This plate joins the robot's base to its upper body. Origin in the middle, x right, y forward, in mm.

- Below, four M6 posts: (±170, ±143).
- Above, four M6 posts: (±143, −165), (±178, 60). Up to 390 N on each.
- Outer band, inside 453 x 520, oval; 3.5 mm screws rise into it at (±185, −152), (±210, 0), (±200, 115), (±150, 202), (±45, 243).
- Slot cover, on top, M4: (±150, −90), (±130, 130).
- Wheel driver, underneath, M4: (±70, 35), (±70, 105).
- Scanner, 62 across, enters from below at (0, 185); its plate has M4 screws at (±44, 163) and (±44, 207).
- Cable grommets for 30 mm holes in 4 mm sheet: (±78, −122).

Dry indoor air; 800 a year.

Everything here is a hole in one plane, so a flat plate does the job. I laser-cut it from 4 mm S235, tap the M4 holes and powder-coat it. No tool is needed, and all positions come from one cut.

The upper posts don't stand over the lower ones. The worst is a front post, 83 mm from its neighbour on a 286 mm span: 390 N gives 23 N m. Counting only a strip 107 mm wide, that is about 80 MPa, so the plate needs no folds.

The outline is an oval of about 445 x 512 mm, 4 mm inside the band all round. The scanner's opening is 68 mm square, 3 mm clear on each side.

Two windows, 230 x 90 and 200 x 70 mm, save about 1.1 kg. They lie on either side of the cable holes and leave the edge strips whole.

The model, in build123d:

```python
"""Base deck."""

import math
from build123d import *

FULLNESS = 2.7  # exponent of the oval plan
BASE = ((40, 233, 273, 273), (115, 238, 279, 279), (190, 237, 277, 277), (270, 234, 270, 270), (345, 227, 260, 260))
WALL = 3
CLEAR = {3: 3.4, 3.5: 3.9, 4: 4.5, 4.2: 4.6, 6: 6.6}
BAND_BOSSES = {-1: ((185, -152), (210, 0), (200, 115)), 1: ((150, 202), (45, 243))}  # x, y in the rear and front band
COVER_SCREWS = ((150, -90), (130, 130))
SHEET = 4
BASE_POST = (170, 143)
DECK_Z = 321
DECK_WINDOWS = ((230, 90, -48), (200, 70, -188))  # in the base deck: width, length, y
SLOT_POSTS = ((143, -165), (178, 60))
LIDAR_Y = 185
LIDAR_WAY = 68
LIDAR_SCREWS = (44, 22)
DRIVER_Y = 70
DRIVER_HOLES = (140, 70)
TRUNK, TRUNK_D = (78, -122), 30
X = Vector(1, 0, 0)
Z = Vector(0, 0, 1)
SIDES = (1, -1)
DECK_TOP = DECK_Z + SHEET


def both(points):
    """Each point and its mirror image across the middle plane."""
    return [(s * p[0], *p[1:]) for p in points for s in SIDES]


def quarters(x, y):
    return [(s * x, t * y) for t in SIDES for s in SIDES]


def facing(at, way):
    """A plane at a point, square to a direction, with its x axis level."""
    way = Vector(way).normalized()
    return Plane(tuple(at), x_dir=X if abs(way.Z) > 0.99 else Z.cross(way), z_dir=way)


def well(at, way, size, length, inset=0.0, r=None, draft=2, edge=0):
    """A pocket that widens from its floor at a point; edge is the radius round that floor. With inset, the same pocket seen from that deep in its wall."""
    w, h = (s + 2 * inset for s in size)
    with BuildPart() as pocket:
        with BuildSketch(facing(at, way).offset(-inset)):
            if r is not None:
                RectangleRounded(w, h, max(r + inset, 0.5))
            elif w == h:
                Circle(w / 2)
            else:
                SlotOverall(max(w, h), min(w, h), rotation=90 * (h > w))
        extrude(amount=length + inset, taper=-draft)
        if edge:
            fillet(pocket.faces().sort_by(Axis(at, way))[0].edges(), edge + inset)
    return pocket.part


def sizes_at(rows, z):
    """Half width, rear and front depth at a height, on the smooth curve through the rows."""
    weights = [math.prod((z - o[0]) / (r[0] - o[0]) for o in rows if o is not r) for r in rows]
    return [sum(w * r[k] for w, r in zip(weights, rows)) for k in (1, 2, 3)]


def oval_points(rows, z, inset, count):
    a, rear, front = (s - inset for s in sizes_at(rows, z))
    points = []
    for k in range(count):
        c, s = math.sin(2 * k * math.pi / count), math.cos(2 * k * math.pi / count)
        r = (abs(c) ** FULLNESS + abs(s) ** FULLNESS) ** (-1 / FULLNESS)
        points.append(Vector(-a * r * c, (front if s > 0 else rear) * r * s, z))
    return points + points[:1]


def add_holes(points, way, d, length=12):
    """Holes that reach half their length to each side of their points."""
    with Locations(*[facing(p, way) for p in points]):
        Cylinder(d / 2, length, mode=Mode.SUBTRACT)


def band_bosses():
    return both(BAND_BOSSES[-1] + BAND_BOSSES[1])


def shifted(by, points):
    return [(by[0] + x, by[1] + y) for x, y in points]


def grid(at, size):
    return shifted(at, quarters(size[0] / 2, size[1] / 2))


def on(z, points):
    return [(x, y, z) for x, y in points]


rim = [Vector(p.X, p.Y) for p in oval_points(BASE, DECK_TOP, 2 * WALL + 1, 24)]
with BuildPart() as deck:
    extrude(Face(Wire([Edge.make_three_point_arc(*rim[k:k + 3]) for k in range(0, 24, 2)])), SHEET, Z)
    add_holes(on(0, quarters(*BASE_POST) + both(SLOT_POSTS)), Z, CLEAR[6])
    add_holes(on(0, band_bosses()), Z, CLEAR[3.5])
    add_holes(on(0, both(COVER_SCREWS) + grid((0, DRIVER_Y), DRIVER_HOLES) + shifted((0, LIDAR_Y), quarters(*LIDAR_SCREWS))), Z, 4)
    add_holes(on(0, both([TRUNK])), Z, TRUNK_D)
    add([well((0, y, -1), Z, (width, length), SHEET + 2, r=15, draft=0) for width, length, y in DECK_WINDOWS], mode=Mode.SUBTRACT)
    add(well((0, LIDAR_Y, -1), Z, (LIDAR_WAY, LIDAR_WAY), SHEET + 2, r=10, draft=0), mode=Mode.SUBTRACT)

result = deck.part
```
